Design the floor of an indoor transport robot, 800 a year. Steel side plates stand on it.

Datum: midway between the drive wheels; x left, y rearward, mm. Stay 8.3 inside the body, clear of the bumper's hooks. Body: 600 × 909, ends R1000, corners R148.

Keep clear:
- wheels and brakes: |x| over 165 with |y| under 55; |x| over 240 with |y| under 63; |x| over 250 with |y| under 75
- castors: 130 circles at (±165, ±340)

Lift bearings, up to 1.7 kN down each: 36 spigots at (±105, ±170), three M6 on radius 31, one toward +y.

Other M6: (−138, −52), (−138, 72), (−60, 72), (−22, −48), (±201.5, −255).

M4: (±262.5, ±138), (±262.5, ±285), (±134, ±409), (±62, ±125), (±281, ±112), (±45, 290/414), (−6/122, −55/5), (±78, −368/−288), (±26, 98), (42/126, 52), (±55, −397), (±211, 108).

Speaker facing down at (0, −150): M3 on a 42 square.

The pan has to place many neighbours exactly and carry four lift bearings, so one flat plate does it all: 6.35 mm S355, laser cut, then drilled and tapped. Steel lets the side plates be welded straight on. At 6.35 mm an M6 thread is about one diameter long, so no nuts are needed underneath.

The outline follows the body, 8.4 mm inside it. Each wheel notch is 120 mm long beside the brake and widens to 160 mm at the tyre. The castors swivel in 138 mm holes. The bearing spigots drop into 36.2 mm holes, which centre them with 0.1 mm of play all round; the three M6 then only clamp.

Seven 7 mm holes let the speaker sound through the floor and leave the plate whole between its screws. With no bends, the plate stays flat under the bearings until it is welded.

The part in CadQuery (millimetres):

```python
"""Base pan."""

import math
import cadquery as cq

SIDES = (1, -1)  # left, right
sin, cos = (lambda a, f=f: f(math.radians(a)) for f in (math.sin, math.cos))
ring_of = lambda radius, count, start=0: [(radius * cos(start + k * 360 / count), radius * sin(start + k * 360 / count)) for k in range(count)]
square_of = lambda w, h=None, x=0, y=0: [(x + a * w / 2, y + b * (h or w) / 2) for a in SIDES for b in SIDES]
BODY_W, BODY_L, BODY_BOW, BODY_CORNER = 600, 909, 1000, 148
ARCH_SCREW = (281, 112)
COVER_POSTS = [(s * 262.5, y) for s in SIDES for y in (-138, -285)]
SHELL_POSTS = [(s * 134, -409) for s in SIDES]  # standoffs that hold the body's shells
PAN_T = 6.35
PAN_IN = 8.4
WHEEL_NOTCH = [(158, 60, 20), (236, 60, 10), (246, 80, 6)]  # x, y and corner; a spanner reaches the axle's nut through it
CASTOR_X = 165
CASTOR_Y = 340
CASTOR_HOLE = 138
BEAM_X = 211
BEAM_T = 19.05
BUFFER_Y = -255
LIFT_X, LIFT_Y = 105, 170
PILOT_PLAY = 0.2
BLOCK_PILOT = (36, 4)
BLOCK_BOLTS = ring_of(31, 3, 90)
GEAR_POSTS = [(-138, -52), (-138, 72), (-60, 72), (-22, -48)]
BAY_POSTS = square_of(90, 124, 0, 352)
TRAY_POSTS = square_of(124, 250)
CLIP_AT = (200, 108)
CLIP_REACH = 11
DRIVE_HOLES = (128, 60)
LIFT_DRIVE_AT = (58, -25)
COMPUTER_Y = -328
COMPUTER_HOLES = (156, 80)
CONTACTOR_AT, CONTACTOR_HOLES = (0, 98), 52
SPEAKER_Y, SPEAKER_HOLES = -150, 42
CHOPPER_AT = (84, 52)
CHOPPER_HOLES = 84
CAMERA_FOOT_SCREWS = [(s * 55, -397) for s in SIDES]


def corner_of(width, length, bow, corner):
    """Centre of the corner arc of a bowed outline, and the angle at which it meets the bow."""
    x = width / 2 - corner
    angle = math.degrees(math.asin(x / (bow - corner)))
    return x, length / 2 - bow + (bow - corner) * cos(angle), angle


def outline(width, length, bow, corner, inset=0.0):
    """Straight sides, bowed ends and round corners, set in by inset."""
    x, y, angle = corner_of(width, length, bow, corner)
    side, mid, knee = ((x + (corner - inset) * sin(a), y + (corner - inset) * cos(a)) for a in (90, 45 + angle / 2, angle))
    wire = cq.Workplane("XY").moveTo(side[0], -side[1])
    for s in SIDES:
        a, b, c, d, e, f = [(s * k * p[0], s * p[1]) for k, p in ((1, side), (1, mid), (1, knee), (-1, knee), (-1, mid), (-1, side))]
        wire = (
            wire.lineTo(*a)
            .threePointArc(b, c)
            .threePointArc((0, s * (length / 2 - inset)), d)
            .threePointArc(e, f)
        )
    return wire.close()


BODY = (BODY_W, BODY_L, BODY_BOW, BODY_CORNER)


def both_ends(points):
    return [*points, *((-x, -y) for x, y in points)]


LIFT_SCREWS = [(LIFT_X, -LIFT_Y), (LIFT_X, LIFT_Y), (-LIFT_X, LIFT_Y), (-LIFT_X, -LIFT_Y)]
CASTORS = square_of(2 * CASTOR_X, 2 * CASTOR_Y)
BEAM_MID = BEAM_X - BEAM_T / 2
BUFFERS = [(s * BEAM_MID, BUFFER_Y) for s in SIDES]
TALL_POSTS = both_ends(COVER_POSTS + SHELL_POSTS) + TRAY_POSTS
ARCH_SCREWS = square_of(2 * ARCH_SCREW[0], 2 * ARCH_SCREW[1])
LIFT_DRIVE_SCREWS = square_of(*DRIVE_HOLES, *LIFT_DRIVE_AT)
CLIP_SCREWS = [(s * (CLIP_AT[0] + CLIP_REACH), CLIP_AT[1]) for s in SIDES]
COMPUTER_SCREWS = square_of(*COMPUTER_HOLES, 0, COMPUTER_Y)
CONTACTOR_SCREWS = [(CONTACTOR_AT[0] + s * CONTACTOR_HOLES / 2, CONTACTOR_AT[1]) for s in SIDES]
CHOPPER_SCREWS = [(CHOPPER_AT[0] + s * CHOPPER_HOLES / 2, CHOPPER_AT[1]) for s in SIDES]
SPEAKER_SCREWS = square_of(SPEAKER_HOLES, None, 0, SPEAKER_Y)
around = lambda centres, pattern: [(x + a, y + b) for x, y in centres for a, b in pattern]
PAN_OPENINGS = [(CASTORS, CASTOR_HOLE), (LIFT_SCREWS, BLOCK_PILOT[0] + PILOT_PLAY),
                (around([(0, SPEAKER_Y)], [(0, 0), *ring_of(14, 6)]), 7)]
PAN_HOLES = [(TALL_POSTS + ARCH_SCREWS + BAY_POSTS + LIFT_DRIVE_SCREWS + COMPUTER_SCREWS + CONTACTOR_SCREWS + CHOPPER_SCREWS + CAMERA_FOOT_SCREWS + CLIP_SCREWS, 4),
             (around(LIFT_SCREWS, BLOCK_BOLTS) + GEAR_POSTS + BUFFERS, 6), (SPEAKER_SCREWS, 3)]


def wheel_notch():
    half = [*(p[:2] for p in WHEEL_NOTCH), (BODY_W, WHEEL_NOTCH[-1][1])]
    notch = cq.Workplane("XY").polyline([*half, *((x, -y) for x, y in reversed(half))]).close().extrude(PAN_T)
    for x, _, r in WHEEL_NOTCH:
        notch = notch.edges("|Z").filter(lambda e: abs(e.Center().x - x) < 0.1).fillet(r)
    return notch


notch = wheel_notch()
pan = outline(*BODY, PAN_IN).extrude(PAN_T).cut(notch).cut(notch.mirror("YZ"))
for points, d in PAN_OPENINGS + PAN_HOLES:
    pan = pan.cut(cq.Workplane("XY").pushPoints(points).circle(d / 2).extrude(PAN_T))

result = pan
```
